- Carries the front bearing of a heavy spindle in a welded box; one per machine, 10 a year.
- Datum: the wall's foot and the spindle's middle plane. The spindle's axis is 2,175 up.
- Room: 2,036 wide between side walls, 2,705 high under the roof.
- The bearing sits in a steel ring 600 across, which the wall holds. It presses down with about 190 kN.
- The wall also holds a lock pin's steel sleeve, 130 across, at y −780, level with the spindle.
- Eight M20 bolts tie a cradle to the wall's front: y ±680 and ±840, 675 and 875 up.
- From inside, a spanner must reach four bolts ahead of the wall: y ±188 at 1,122 up and y ±537 at 1,249 up.

The bolts ahead of the wall ask for an opening just where the bearing's load comes down. I make it 1,200 wide, from 250 to 1,400 up, with corners of 150. It takes in all four bolts with room for the spanner.

Between it and the bearing ring 475 of plate remains. Taken as a simple beam over 1,200, it bears 190 × 1.2 / 4 = 57 kN m. At 25 thick that is 61 N/mm². The two legs beside the opening see about 10. S235 is enough.

The wall is laser-cut in one piece. The holes for ring and sleeve are 0.4 wider than what is welded into them; the true bores are machined later, in the finished box. The eight tie holes are threaded in the wall, so no nuts have to be held inside.

The part in CadQuery (millimetres):

```python
"""Front wall."""

import cadquery as cq

WELD_FIT = 0.4  # play of a cut hole round what is welded into it
AXIS_Z = 2360  # spindle height over the shop floor; the wall's foot is at WALL_Z
BASE_TOP = 160
CRADLE_TIES = [(u, v) for u in (-840, -680, 680, 840) for v in (860, 1060)]  # the cradle's tie bolts; heights over the shop floor
HEADSTOCK_W = 2060
HEADSTOCK_TOP = 2900
FLOOR_T = 25
ROOF_T = 10
SIDE_T = 12
BEARING_WALL_T = 25
WALL_Z = BASE_TOP + FLOOR_T
WALL_H = HEADSTOCK_TOP - ROOF_T - WALL_Z
WALL_W = HEADSTOCK_W - 2 * SIDE_T
FRONT_BEARING = (300, 460, 100)
BOSS_WALL = 70
LOCK_Y = -780
LOCK_SLEEVE_D = 130

# through it a spanner reaches the four bolts ahead of the wall
window = (
    cq.Workplane("YZ")
    .center(0, (250 + 1400) / 2)
    .rect(1200, 1400 - 250)
    .extrude(BEARING_WALL_T)
    .edges("|X")
    .fillet(150)
)

wall = (
    cq.Workplane("YZ")
    .box(WALL_W, WALL_H, BEARING_WALL_T, centered=(True, False, False))
    .pushPoints([(0, AXIS_Z - WALL_Z)])
    .circle((FRONT_BEARING[1] + 2 * BOSS_WALL + WELD_FIT) / 2)
    .cutBlind(BEARING_WALL_T)
    .cut(window)
    .pushPoints([(u, v - WALL_Z) for u, v in CRADLE_TIES])
    .circle(20 / 2)
    .cutBlind(BEARING_WALL_T)
    .pushPoints([(LOCK_Y, AXIS_Z - WALL_Z)])
    .circle((LOCK_SLEEVE_D + WELD_FIT) / 2)
    .cutBlind(BEARING_WALL_T)
)

result = wall
```
